To hoist a 135 kg vehicle battery in and out, a shackle must be attached at each end of its case. The end wall is 12 mm aluminium with two M8 threads, 160 and 190 mm above the wall's foot, on one vertical line. The wall ends at 210 mm and the lid's top is at 214 mm; the lid overhangs the wall by 4 mm but has a notch 44 mm wide on that line. The M8 screws are 16 mm long and must not come through to the cells. Slings run to one hook at 60 degrees or steeper, so each end takes 662 N upward and 382 N inward. The pieces stay on the vehicle, outdoors. Sixty a year.

A flat strip is enough: 40 × 100 × 5 mm, running from 145 to 245 mm above the wall's foot. It passes the 44 mm notch with 2 mm on each side.

The 18 mm shackle hole is centred at 227 mm, so its lower edge clears the lid by 4 mm and 9 mm of metal remains above it. The sling's inward pull governs, because it bends the strip over the wall's top edge: 382 N × 17 mm = 6.5 N m, or 39 MPa on 40 × 5 mm. S355 leaves ample margin for a snatched lift.

Five millimetres also suits the screws, which then reach 11 mm into the 12 mm wall and stop short of the cells. Their holes are 9 mm. The lug is laser-cut with 14 mm corner radii, tumbled and zinc-plated.

The model, in CadQuery:

```python
"""Lifting lug. Takes a shackle above the lid."""

import cadquery as cq

LIFTING_LUG = (40, 145, 245, 5)
LIFTING_SCREW_Z = (160, 190)
LIFTING_HOLE = (227, 18)

width, low, high, thick = LIFTING_LUG
hole_y, hole_d = LIFTING_HOLE

result = (
    cq.Workplane("XY")
    .center(0, (low + high) / 2)
    .rect(width, high - low)
    .extrude(thick)
    .edges("|Z")
    .fillet(14)
)

holes = (
    cq.Workplane("XY")
    .pushPoints([(0, z) for z in LIFTING_SCREW_Z])
    .circle(9 / 2)
    .extrude(thick)
    .moveTo(0, hole_y)
    .circle(hole_d / 2)
    .extrude(thick)
)

result = result.cut(holes)
```
